Classroom robot cars need a light tyre that grips hard floors. The wheel should be seen through it. From the tread's middle, in mm:

- The clear plastic rim has a bead seat of radius 27.2 on each side. Each lies between a flange of radius 29 (inner face at 15.5, outer face at 16.8) and a low rib at 13.2.
- Two thin ribs round the rim at ±6, radius 34.3, can carry the tread.
- Two keys on each seat, opposite each other, 1.1 high and about 1.4 wide, must drive the tyre.
- Outside diameter between 75 and 85.
- The gearbox stands 25.9 inboard, with bolt heads on it.
- Load 20 N; push 2 N, both ways.
- It goes on by hand, without glue. 200,000 a year.

Clear silicone shows the wheel and stretches far enough. One bead has to pass the 34.3 mm ribs from a bore radius of 26.65 mm, which is 29%. The same stretch lets the tyre come off its mould's core.

It is hollow to save weight. The tread is 1.5 mm thick, with its inside at a radius of 34.5 mm, so it rides 0.2 mm clear of the ribs and rests on them under load. The sidewalls are 1.9 mm.

The beads are moulded 2% smaller than their seats, so they grip without glue. Each has 16 notches for two keys, so a key is never more than about 11° from one.

The blocks stand 2.5 mm high and bring the tyre to 77 mm. There are 24 pitches of four: two at the shoulders, and two set at 45° as a chevron, half a pitch on. Their sides have 4° of draft. The width of 34 mm leaves 8.9 mm to the gearbox for the bolt heads.

The part in build123d (millimetres):

```python
"""Tyre."""

from functools import cache
from build123d import *

ROOT_R = 0.4  # inside corners of mouldings
TYRE_R, TREAD_R, TYRE_W, SHOULDER_R = 36.0, 38.5, 34.0, 1.4
TYRE_WALL, SIDEWALL, BEAD_W, TYRE_STRETCH = 1.5, 1.9, 2.2, 0.55  # the beads are moulded 2% under their seat
BEAD_RING_R, BEAD_RING_STEP = 31.0, 0.4
PITCHES, BLOCK_DRAFT = 24, 4
SHOULDER_BLOCK, SHOULDER_ROW = (6.3, 4.0), 10.8
CHEVRON_BLOCK, CHEVRON_ROW, CHEVRON_ANGLE = (5.6, 4.1), 4.0, 45
RIM_W = 33.6
RIM_SEAT_R = 27.2
FLANGE_R = 29.0
FLANGE_T = 1.3
BEAD_NOTCHES = 16
BEAD_KEY_W = 1.4
BEAD_KEY_H = 1.1


def turned(points, rounds=()):
    """A solid of revolution about z from (radius, z) corners; rounds: (index, radius) of those that are rounded."""
    with BuildPart() as solid:
        with BuildSketch(Plane.XZ) as section:
            with BuildLine():
                Polyline(*points, close=True)
            make_face()
            for index, radius in rounds:
                fillet(section.vertices().sort_by_distance((*points[index], 0))[0], radius)
        revolve(axis=Axis.Z)
    return solid.part


def bead_key():
    """The section of a key on the rim's seat, and of a notch in the tyre's bead, on +x."""
    foot, top = RIM_SEAT_R - TYRE_STRETCH - 0.15, RIM_SEAT_R + BEAD_KEY_H
    with BuildSketch() as outline:
        with Locations((foot, 0)):
            Trapezoid(BEAD_KEY_W + 0.4, top - foot, 84, rotation=-90, align=(Align.CENTER, Align.MIN))
        fillet(outline.vertices().group_by(Axis.X)[-1], ROOT_R)
    return outline.sketch


def tread_block(size, row, turn):
    """One block on +x, with its top on the tread's circle."""
    with BuildPart() as block:
        with BuildSketch(Plane.YZ.offset(TYRE_R - 0.5)):
            with Locations((0, row)):
                Rectangle(*size, rotation=turn)
        extrude(amount=TREAD_R - TYRE_R + 1, taper=BLOCK_DRAFT)
        Cylinder(TREAD_R, TYRE_W, mode=Mode.INTERSECT)
    return block.part


def tyre_room():
    """Half the section of the tyre's inside, from the bead to the tread."""
    side, bead = TYRE_W / 2 - SIDEWALL, RIM_W / 2 - FLANGE_T - BEAD_W
    return [(RIM_SEAT_R - TYRE_STRETCH, bead), (FLANGE_R, bead), (BEAD_RING_R, side), (TYRE_R - TYRE_WALL, side)]


@cache
def make_tyre():
    side, flange = TYRE_W / 2, RIM_W / 2 - FLANGE_T
    half = [*tyre_room()[::-1], (RIM_SEAT_R - TYRE_STRETCH, flange), (FLANGE_R + 0.1, flange), (FLANGE_R + 0.1, side - BEAD_RING_STEP),
            (BEAD_RING_R, side - BEAD_RING_STEP), (BEAD_RING_R + BEAD_RING_STEP, side), (TYRE_R, side)]
    section = [*half, *[(r, -z) for r, z in half[::-1]]]
    with BuildPart() as tyre:
        add(turned(section, rounds=((0, 1.0), (9, SHOULDER_R), (10, SHOULDER_R), (19, 1.0))))
        with BuildSketch():
            with PolarLocations(0, BEAD_NOTCHES):
                add(bead_key())
        extrude(amount=side, both=True, mode=Mode.SUBTRACT)
        with PolarLocations(0, PITCHES, start_angle=180 / PITCHES):
            add([tread_block(SHOULDER_BLOCK, way * SHOULDER_ROW, 0) for way in (1, -1)])
        with PolarLocations(0, PITCHES):
            add([tread_block(CHEVRON_BLOCK, way * CHEVRON_ROW, way * CHEVRON_ANGLE) for way in (1, -1)])
    return tyre.part


result = make_tyre()
```
